- Swings a pinion into a tape drive's clutch for fast winding, and out for play.
- Datum: the lever's pivot, a 4 mm pin with 1.5 mm of free length. Angles are anticlockwise from above, from the line to the clutch's axis, 73.4 mm away.
- The pinion (18 teeth, module 1) must mesh 22 mm from that axis with two 26-tooth gears, on the anticlockwise side. It passes 16 mN m between them.
- A fixed 6 mm bush surrounds the clutch's axis at the lever's level.
- In play a 3.8 mm post at 66.6 mm, 214.6° holds the lever off. It then withdraws clockwise by about 3 mm.
- Spring anchor: 51 mm, -36.5°. The spring pulls 5 N with its pins 42.5 mm apart, at 0.3 N/mm.
- Pins for pinion and spring have 2.8 mm shanks.
- 100,000 yearly.

Everything lies in one plane, so a flat stamping will do: 1.2 mm galvanised steel, tumbled to take off the burrs. It leaves 0.3 mm of play on the pivot.

The pinion's pin is 70 mm from the pivot. In mesh, that arm stands square to the line between the gear centres, so a turn of only 2.5° moves the pinion 3 mm. In play its teeth clear the clutch's by 1 mm.

A short nose beside the pinion sets the depth of mesh. It reaches 16.5 mm and ends in a 2.5 mm radius; with the bush's 3 mm that makes exactly 22 mm. The gears therefore don't carry the spring's force.

The spring's pin is 30 mm out. In mesh about 4.6 N acts there, or 2 N at the pinion. The teeth push it away with 2 × 16/13 × tan 20°, about 0.9 N.

The tail runs the other way and rests its edge on the post.

The model, in CadQuery:

```python
"""Lock lever, drawn as it stands in play. The origin is not the pivot: that lies at lock_at, (61.8, 117.5), and the clutch's axis at sun_at, so the brief's 0° is 212.6° here.
In play the post at pinch_tail holds the pinion out, and the clutch slips at 14 mN m on the reel. With the post withdrawn, the spring draws the lever's nose
against the clutch's bush: the pinion then meshes with both of the clutch's gears, and the reel takes the motor's whole torque, 50 mN m, for fast winding."""

from math import atan2, cos, degrees, dist, radians, sin
import cadquery as cq

sheet = 1.2
pin_hole = 2.8
pinch_at = (86, 168)
pinch_nose = (92.2, 207.8)
sun_at = (0, 78)
clutch_teeth = 26
lock_teeth = 18
lock_way = -40
lock_arm = 70
lock_swing = 2.5


def polar(centre, r, angle):
    return centre[0] + r * cos(radians(angle)), centre[1] + r * sin(radians(angle))


def bearing(a, b):
    return degrees(atan2(b[1] - a[1], b[0] - a[0]))


def turned(point, centre, angle):
    return polar(centre, dist(point, centre), bearing(centre, point) + angle)


lock_mesh = polar(sun_at, (clutch_teeth + lock_teeth) / 2, lock_way)
lock_at = polar(lock_mesh, lock_arm, lock_way + 90)
pinion_at, lock_peg = turned(lock_mesh, lock_at, lock_swing), polar(lock_at, 30, lock_way - 90 + lock_swing)
pinch_tail = polar(pinch_at, 11, bearing(pinch_at, pinch_nose))


def oblong(a, b, width):
    middle = ((a[0] + b[0]) / 2, (a[1] + b[1]) / 2)
    return cq.Workplane("XY").pushPoints([middle]).slot2D(dist(a, b) + width, width, bearing(a, b))


near, far = lock_way - 90 + lock_swing, bearing(lock_at, pinch_tail)
nose = polar(pinion_at, dist(lock_mesh, sun_at) - 3 - 2.5, near - 90)
lever = (
    oblong(lock_at, pinion_at, 9).extrude(sheet)
    .union(oblong(pinion_at, nose, 5).extrude(sheet))
    .union(oblong(lock_at, polar(pinch_tail, 1.92 + 3.5, far + 94), 7).extrude(sheet))
)
pivot_hole = cq.Workplane("XY").pushPoints([lock_at]).circle(4.15 / 2).extrude(sheet)
pin_holes = cq.Workplane("XY").pushPoints([pinion_at, lock_peg]).circle(pin_hole / 2).extrude(sheet)

result = lever.cut(pivot_hole).cut(pin_holes)
```
